The underside of a small aircraft's right wing needs a skin that is bonded to a foam core and to the upper skin, stretches up to 0.3% with the spar, and bears 1.3 kPa of air load in sun and rain. With x forward from the trailing edge and y outward from the aircraft's middle, the wing tapers from 376 mm chord at y 160 to 268 at y 1605, 12.5% thick with 3.5% camber. Through the skin pass two boom posts of 14 × 28 mm at y 592, x 268 and 78 (the rear one up to 1.5 mm off either way), a 60 × 20 connector at x 157 between them, whose leads come from the root side, and a 62 × 58 servo tray at x 118, y 1243; an aileron with a nose of 7.8 mm radius hinges at x 56 from y 915 to the tip. Yearly need: 120.

The foam supports the skin nearly everywhere but over the cable channel and the servo, so it can be very thin. I form it from polycarbonate under vacuum, rout it and paint it. At 0.3% strain and 2.3 GPa it sees 7 MPa. It is 0.5 mm thick; every further 0.1 mm would add about 50 g.

Forming asks for a shape that lifts off its mould. The skin therefore ends at the chord plane, 0.09 mm short of it, and has no return edge.

The openings are routed afterwards. The posts get 20 × 32 and 23 × 32 mm, the longer one for the post that may stand off. The connector gets a 63 × 23 slot with a notch toward the root for its leads, and the servo tray 63 × 59.

Along the aileron the skin stops at x 60. The aileron's nose reaches x 63.8, so the skin laps under it by 3.8 mm and covers the gap.

The part in FreeCAD (millimetres):

```python
"""Right lower wing skin. It is drawn as the left one and mirrored at the end, so the finished part lies at negative y, from -160 to -1605."""

import math
import FreeCAD as App
import Part
from FreeCAD import Vector

BOND = 0.15  # glue line
SEAM = 0.09  # each formed half stops this far from its parting plane
PLY = 3
PLUG = (60, 20, 8)
PLUG_GAP = 2
WING_TE, WING_Z, INCIDENCE = -906, 330, 2
WING = App.Placement(Vector(WING_TE, 0, WING_Z), App.Rotation(Vector(0, 1, 0), -INCIDENCE))
ROOT_Y, TIP_Y, ROOT_CHORD, TIP_CHORD = 160, 1605, 376, 268
THICKNESS, CAMBER = 0.125, 0.035
SKIN = 0.5
RIB_Y = 912  # at the inner end of the aileron
LEAD_NOTCH = (29, 20.5)
AILERON_START = RIB_Y + PLY
AILERON_CHORD = 56
AILERON_Y = (AILERON_START + TIP_Y) / 2
SHROUD_X = AILERON_CHORD + 4
SERVO_AHEAD = 70
SERVO_TILT = 2.5
SERVO_OFFSET = 8
TRAY = (62, 58)
TRAY_Y = -17
BOOM_X = -655
BOOM_Y = 592
BOOM_Z = 306
BOOM_TUBE = 30
BOOM_SCREWS = (17, -173)  # x
POST = (14, 28)
POST_TOP = 35
POST_PLAY = (0, 1.5)  # the front post places the boom; the rear one may stand this far either way, for 0.6 of scatter and 0.9 of heat and cold
BOOM_PLUG = (-94, BOOM_TUBE / 2 + BOND + PLUG[2])  # x, the plug's face
DEPTH = 60  # of the cutting tools, below the chord plane


def bezier_edge(points):
    curve = Part.BezierCurve()
    curve.setPoles(points)
    return curve.toShape()


def bezier_face(rows):
    surface = Part.BezierSurface()
    surface.increase(len(rows) - 1, len(rows[0]) - 1)
    for i, row in enumerate(rows, 1):
        for j, point in enumerate(row, 1):
            surface.setPole(i, j, point)
    return surface.toShape()


def fair(sections):
    """A straight loft between two sections. Each section is a closed chain of Bezier curves."""
    faces = [bezier_face(rows) for rows in zip(*sections)]
    faces += [Part.Face(Part.Wire([bezier_edge(curve) for curve in section])) for section in sections]
    hull = Part.makeCompound(faces)
    hull.sewShape()
    return Part.makeSolid(hull.Shells[0])


def half_foil(chord, wall=0.0):
    """The lower surface of an aerofoil, as two curves from the leading edge back, set in by wall."""
    crest, high = chord * (0.3 - 3.6 * CAMBER), chord * (THICKNESS / 2 - 0.85 * CAMBER)
    tail = chord - crest
    front = [(wall, 0), (wall, 0.55 * high - wall), (0.38 * crest + wall / 2, high - wall), (crest, high - wall)]
    back = [front[-1], (crest + 0.33 * tail, high - wall), (crest + 0.7 * tail, 0.45 * high + SKIN / 2 - wall), (chord, SKIN - wall)]
    return [[(a, -b) for a, b in curve] for curve in (front, back)]


def chord_at(y):
    return ROOT_CHORD + (TIP_CHORD - ROOT_CHORD) * (y - ROOT_Y) / (TIP_Y - ROOT_Y)


def wing():
    """The wing below its chord plane."""
    sections = []
    for y in (ROOT_Y, TIP_Y):
        chord = chord_at(y)
        front, back = half_foil(chord)
        top = [back[-1], (chord, 0), front[0]]
        sections.append([[Vector(chord - u, y, v) for u, v in curve] for curve in (front, back, *zip(top, top[1:]))])
    return fair(sections)


def wing_form():
    """The inside of the lower wing skin, carried on past the chord plane."""
    sections = []
    for y in (ROOT_Y - 8, TIP_Y + 8):
        chord = chord_at(y)
        front, back = half_foil(chord, SKIN)
        skirt = [back[-1], (chord + 1, 7), (0, 7), front[0]]
        sections.append([[Vector(chord - u, y, v) for u, v in curve] for curve in (front, back, *zip(skirt, skirt[1:]))])
    return fair(sections)


def in_wing(x, y, z):
    return WING.inverse().multVec(Vector(x, y, z))


def rounded_block(x, y, length, width, radius):
    """A cutting block from its corner at x, y, with rounded upright edges."""
    box = Part.makeBox(length, width, DEPTH, Vector(x, y, -DEPTH))
    upright = [e for e in box.Edges if abs(e.Vertexes[0].Z - e.Vertexes[1].Z) > DEPTH / 2]
    return box.makeFillet(radius, upright)


def centred_block(x, y, length, width, radius):
    return rounded_block(x - length / 2, y - width / 2, length, width, radius)


def slot(x, y, length, width):
    r = width / 2
    a = length / 2 - r
    p1, p2 = Vector(x - a, y - r, 0), Vector(x + a, y - r, 0)
    p3, p4 = Vector(x + a, y + r, 0), Vector(x - a, y + r, 0)
    outline = [
        Part.LineSegment(p1, p2),
        Part.Arc(p2, Vector(x + a + r, y, 0), p3),
        Part.LineSegment(p3, p4),
        Part.Arc(p4, Vector(x - a - r, y, 0), p1),
    ]
    return Part.Face(Part.Wire([c.toShape() for c in outline])).extrude(Vector(0, 0, -DEPTH))


BOOM_POSTS = [in_wing(BOOM_X + x, BOOM_Y, BOOM_Z + POST_TOP) for x in BOOM_SCREWS]
BOOM_SOCKET = in_wing(BOOM_X + BOOM_PLUG[0], BOOM_Y, BOOM_Z + BOOM_PLUG[1] + PLUG_GAP)
AILERON_BAY_X = AILERON_CHORD + SERVO_AHEAD - SERVO_OFFSET * math.cos(math.radians(SERVO_TILT))
SERVO_FRAME_Y = AILERON_Y + TRAY_Y


def skin_openings():
    """What is routed out of the left wing's lower skin."""
    openings = [rounded_block(-20, AILERON_START, SHROUD_X + 20, TIP_Y - AILERON_START + 20, 3)]
    for place, play in zip(BOOM_POSTS, POST_PLAY):
        openings.append(centred_block(place.x, BOOM_Y, POST[0] + 6 + 2 * play, POST[1] + 4, 3))
    openings.append(slot(BOOM_SOCKET.x, BOOM_Y, PLUG[0] + 3, PLUG[1] + 3))
    openings.append(rounded_block(BOOM_SOCKET.x - LEAD_NOTCH[0] / 2, BOOM_Y - LEAD_NOTCH[1], LEAD_NOTCH[0], LEAD_NOTCH[1], 3))
    openings.append(centred_block(AILERON_BAY_X, SERVO_FRAME_Y, TRAY[0] + 1, TRAY[1] + 1, 4))
    return openings


def wing_skin():
    skin = wing().common(Part.makeBox(410, 1700, DEPTH - SEAM, Vector(-10, 0, -DEPTH)))
    skin = skin.cut(wing_form())
    for opening in skin_openings():
        skin = skin.cut(opening)
    return skin


part = wing_skin()

result = part.mirror(Vector(0, 0, 0), Vector(0, 1, 0))
Part.show(result)
```
